The buyer's backplane needs a base in a rack chassis. Take x from the chassis centre, y back from the rack rails, z up from the underside. The floor is at z = 2.4, with four M3 standoffs whose tops are at z = 11.2, at (-148, 423), (51, 423), (41, 228) and (-148, 178).

The backplane stands on M3 posts at x = -187, -107.5 and -7, each at y = 215 and 443, and at x = 74.5, y = 288 and 443. Fifteen card brackets end in tongues 10.2 x 0.8 mm at y = 454.6, from x = -190 at 20.32 mm pitch, reaching down to z = 8.8; they need locating. The left wall is at x = -210.5, the supply begins at x = 118, a bracket's foot ends at y = 125, and a sill crosses above at z = 18 behind y = 455. Cards are pushed in by hand from above. 3,000 a year.

A flat sheet on the standoffs carries the posts and locates the tongues in one piece. I punch it from 1.2 mm galvanised steel, so its top lies at z = 12.4, 5.6 mm under the sill.

Pushing cards in would bend free edges, so the left and right sides are folded down as feet that stand on the floor. The sheet runs from x = -209 to 108, which leaves 1.5 mm to the wall and 10 mm to the supply. It starts at y = 126, just behind the bracket's foot, and steps back at the right front.

The eight posts screw into collars drawn downward, so the top stays flat and the thread is 2.2 mm long. There are two spare threaded holes.

The tongues drop into fifteen slots of 11 x 1.6 mm. That leaves 0.8 mm of play in all, both along and across the slot, enough to find them from above. The rear edge is at y = 462, so there is 6.6 mm of metal behind the slots.

The model, in FreeCAD:

```python
"""Mounting plate."""

import math

import FreeCAD as App
import Part
from FreeCAD import Vector

T = 1.2
BLANK_T = 0.8
BEND = 2 * T  # outside radius; the inside radius is one thickness
COLLAR = 1  # height of a drawn, tapped collar; with the sheet it strips only after its screw has yielded
CLEAR = {3: 3.4}
BOTTOM = T
FLOOR = BOTTOM + T
BRACKET_Y = 110
SLOTS = 15
SLOT_PITCH = 20.32
SLOT_X = -190
SLOT_Y = 455
SLOT_XS = [SLOT_X + i * SLOT_PITCH for i in range(SLOTS)]
PLATE_Z = BOTTOM + 10 + T

PLATE_SCREWS = [(-148, 423), (51, 423), (41, 228), (-148, 178)]
BOARD_POSTS = [(x, y) for x in (-187, -107.5, -7) for y in (215, 443)] + [(74.5, y) for y in (288, 443)]
SPARE_POSTS = [(-192.5, 293), (-113.5, 280.5)]


def fold(x, inward, start, end):
    """A folded edge along y, its outer face at x; `inward` is the sign of x toward the plate."""

    def point(u, z):
        return Vector(x + inward * u, start, z)

    def bend_middle(radius):
        d = radius * math.sqrt(0.5)
        return point(BEND - d, PLATE_Z - BEND + d)

    outer_top = point(BEND, PLATE_Z)
    outer_side = point(0, PLATE_Z - BEND)
    inner_side = point(T, PLATE_Z - BEND)
    inner_top = point(BEND, PLATE_Z - T)
    profile = Part.Wire([
        Part.makeLine(point(10, PLATE_Z), outer_top),
        Part.Arc(outer_top, bend_middle(BEND), outer_side).toShape(),
        Part.makeLine(outer_side, point(0, FLOOR)),
        Part.makeLine(point(0, FLOOR), point(T, FLOOR)),
        Part.makeLine(point(T, FLOOR), inner_side),
        Part.Arc(inner_side, bend_middle(BEND - T), inner_top).toShape(),
        Part.makeLine(inner_top, point(10, PLATE_Z - T)),
        Part.makeLine(point(10, PLATE_Z - T), point(10, PLATE_Z)),
    ])
    return Part.Face(profile).extrude(Vector(0, end - start, 0))


left, right, front, step, rear = -209, 108, BRACKET_Y + 16, 238, SLOT_Y + 7
outline = [(left + BEND, front), (-16, front), (-16, 148), (15, 148), (15, 208), (84, 208), (84, step), (right - BEND, step), (right - BEND, rear), (left + BEND, rear)]
plate = Part.Face(Part.makePolygon([Vector(x, y, PLATE_Z) for x, y in outline + outline[:1]])).extrude(Vector(0, 0, -T))
plate = plate.multiFuse([fold(left, 1, front, rear), fold(right, -1, step, rear)]).removeSplitter()

# for the brackets' tongues
plate = plate.cut([
    Part.makeBox(11, 1.6, 3 * T, Vector(x - 11 / 2, SLOT_Y - BLANK_T / 2 - 1.6 / 2, PLATE_Z - 2 * T))
    for x in SLOT_XS
])

plate = plate.cut([
    Part.makeCylinder(CLEAR[3] / 2, 3 * T, Vector(x, y, PLATE_Z - 2 * T))
    for x, y in PLATE_SCREWS
])

# Tapped collars for the posts and the two spare holes, drawn downward.
plate = plate.multiFuse([
    Part.makeCylinder((3 + T) / 2, T + COLLAR, Vector(x, y, PLATE_Z - T - COLLAR))
    for x, y in BOARD_POSTS + SPARE_POSTS
]).removeSplitter()
plate = plate.cut([
    Part.makeCylinder(3 / 2, T + COLLAR + 2, Vector(x, y, PLATE_Z - T - COLLAR - 1))
    for x, y in BOARD_POSTS + SPARE_POSTS
])

result = plate.removeSplitter()
Part.show(result)
```
